- Passes the motor's torque to the hollow input of a robot's base reducer, with cables running through the middle.
- Datum: the input's flange face, on the axis, z up.
- Reducer input: 124 mm flange, 90 mm boss 2.5 mm high, six M6 threads on a 112 mm circle.
- Motor pinion: 28 teeth, module 2, 20°, its axis 120 mm away, teeth from z −1 to 15.
- Fixed cable tube: 70 mm outside diameter.
- Steady bearing: 80 × 100 × 10, from z 17 to 27.
- Housing: 199 mm bore, roof at z 17.
- Torque 27 N m rated and 67 N m peak, at up to 1,194 rpm, in grease.
- 3,000 needed yearly.

At module 2, a 120 mm centre distance and a 28-tooth pinion leave 92 teeth. The tip diameter is 188 mm, which clears the housing bore by 5.5 mm. The peak tooth force is only 67 / 0.092 = 730 N, so a 14 mm face is ample. It lies wholly within the pinion's 16 mm, so small height errors don't shorten the contact.

A recess 90 mm wide and 3 mm deep centres the gear on the input's boss. Six countersunk M6 holes keep the heads out of the 3 mm left below the roof. The 74 mm bore clears the fixed tube by 2 mm.

An 80 mm journal rises from a shoulder at z 17 to carry the steady bearing. Gear and journal are one piece of 16MnCr5, turned, hobbed and case hardened. Journal and recess are ground afterwards to bring them back true to each other.

The part in CadQuery (millimetres):

```python
"""J1 centre gear."""

from math import acos, cos, degrees, pi, radians, sin, tan
import cadquery as cq

LEAD_IN = 0.5


def polar(radius, angle):
    return radius * cos(radians(angle)), radius * sin(radians(angle))


J1_MODULE = 2
J1_WHEEL = 92
PRESSURE, BACKLASH = 20, 0.08


def half_tooth(module, teeth, radius, play):
    """Half the angle that an involute tooth takes at a radius."""
    pitch, involute = module * teeth / 2, lambda a: tan(a) - a
    base = pitch * cos(radians(PRESSURE))
    return degrees((pi * module / 2 - play) / (2 * pitch) + involute(radians(PRESSURE)) - involute(acos(min(base / radius, 1))))


def spur_outline(module, teeth):
    """Involute teeth, the first on +X; their tips stand past the blank."""
    pitch = module * teeth / 2
    root, tip = pitch - 1.25 * module, pitch + 1.1 * module
    radii = [root + (tip - root) * t for t in (0, 0.12, 0.35, 0.65, 1)]
    outline = cq.Workplane("XY", origin=(0, 0, -50))
    for k in range(teeth):
        rise, fall = ([polar(r, 360 * k / teeth + way * half_tooth(module, teeth, r, BACKLASH)) for r in radii] for way in (-1, 1))
        outline = outline.lineTo(*rise[0]) if k else outline.moveTo(*rise[0])
        outline = (
            outline.spline(rise[1:], includeCurrent=True)
            .lineTo(*fall[-1])
            .spline(fall[-2::-1], includeCurrent=True)
        )
    return outline.close()


J1_WHEEL_BLANK = [
    (J1_MODULE * (J1_WHEEL + 2) / 2, 0),
    (J1_MODULE * (J1_WHEEL + 2) / 2, 14),
    (47.5, 14),
    (47.5, 16.4),
    (43, 16.4),
    (43, 17),
    (40, 17),
    (40, 26.5 - LEAD_IN),
    (40 - LEAD_IN, 26.5),
    (37 + LEAD_IN, 26.5),
    (37, 26.5 - LEAD_IN),
    (37, 3 + LEAD_IN),
    (37 + LEAD_IN, 3),
    (45, 3),
    (45, LEAD_IN),
    (45 + LEAD_IN, 0),
]

gear = (
    cq.Workplane("XZ")
    .polyline(J1_WHEEL_BLANK)
    .close()
    .revolve(360, (0, 0, 0), (0, 1, 0))
    .intersect(spur_outline(J1_MODULE, J1_WHEEL).extrude(100))
)

# screws
gear = (
    gear.copyWorkplane(cq.Workplane("XY", origin=(0, 0, 14)))
    .polarArray(112 / 2, 0, 360, 6)
    .cskHole(6.6, 13.5, 90)  # ISO 10642
)

result = gear
```
